The upper arm of a 2 m robot arm needs a light, stiff member between two end fittings.

- The fittings' shoulders are 463 mm apart, Ø79 outside. From each a Ø71.7 spigot reaches 24 mm inward, for an adhesive joint with 0.1 to 0.2 mm of glue all round.
- Each spigot has four 3 mm cross pins, 90° apart and 12 mm from the shoulder; both ends line up.
- Steady bending of 230 N m may turn one end against the other by 10 mrad at most.
- Bending of 450 N m in an emergency stop; torsion up to 225 N m.
- Cables pass inside, and a harness is tied on outside.
- At most 0.5 kg. Three a year, with no money for tooling.

The spigots and the glue gap ask for a 72 mm bore, so what is left to choose is material and wall.

Drawn 6061 tube, 75 × 1.5, turns by 230,000 × 463 / (69,000 × 234,000) = 6.6 mrad. A 1 mm wall would reach 10.1 and fail. A 2 mm wall would weigh 0.58 kg, over the limit; this one weighs 0.43. Carbon fibre would be lighter, but a stock tube already meets both limits.

Strength isn't critical. In an emergency stop the section through the pin holes sees 450,000 / 5,916 = 76 MPa.

The tube is sawn to length, faced and deburred. The four 3 mm holes at each end are drilled together with the fittings, so that the pins fit. The bore stays as drawn, since the glue takes up its tolerance.

The part in build123d (millimetres):

```python
"""Upper arm tube."""

import math
from build123d import *

EDGE = 0.3  # lead-in on every turned edge
BRANCH_L = 105
UPPER_ARM = 890
SHELL_END = -89
CONE_END = 104
ROLL = BRANCH_L - SHELL_END  # from the shoulder's pitch axis to the upper arm's roll joint
UPPER_D = 75
TUBE_WALL = 1.5
LAP = 24
UPPER_COLLAR = 12
TUBE_PIN_D, TUBE_PIN_L, TUBE_PINS = 3, 4, 4
UPPER_START = ROLL + CONE_END + UPPER_COLLAR
UPPER_L = UPPER_ARM - BRANCH_L - UPPER_COLLAR - UPPER_START


def broken(profile):
    """A turned outline (diameter, z), counter-clockwise, with a chamfer on each square outside corner."""
    points = []
    for before, here, after in zip(profile[-1:] + profile, profile, profile[1:] + profile[:1]):
        a, b = (Vector((q[0] - p[0]) / 2, q[1] - p[1]) for p, q in ((before, here), (here, after)))
        size = here[2] if len(here) > 2 else min(EDGE, a.length / 3, b.length / 3)
        a, b = a.normalized(), b.normalized()
        if here[0] and size and a.cross(b).Z > 0.99:
            points += [(here[0] - 2 * size * a.X, here[1] - size * a.Y), (here[0] + 2 * size * b.X, here[1] + size * b.Y)]
        else:
            points.append(here[:2])
    return points


def section(profile):
    with BuildSketch(Plane.XZ) as half:
        Polygon(*[(d / 2, z) for d, z in broken(profile)], align=None)
    return half.sketch


def ring(bore, d, low, high):
    return [(bore, low), (d, low), (d, high), (bore, high)]


def polar(radius, angle):
    return radius * math.cos(math.radians(angle)), radius * math.sin(math.radians(angle))


def pin_planes(d, z):
    return [Plane((*polar(d / 2, a), z), z_dir=(*polar(1, a), 0)) for a in range(0, 360, 360 // TUBE_PINS)]


d = UPPER_D
length = UPPER_L

with BuildPart() as piece:
    revolve(section(ring(d - 2 * TUBE_WALL, d, 0, length)))
    with Locations(*pin_planes(d, LAP / 2), *pin_planes(d, length - LAP / 2)):
        Hole(TUBE_PIN_D / 2, TUBE_PIN_L)

result = piece.part
```
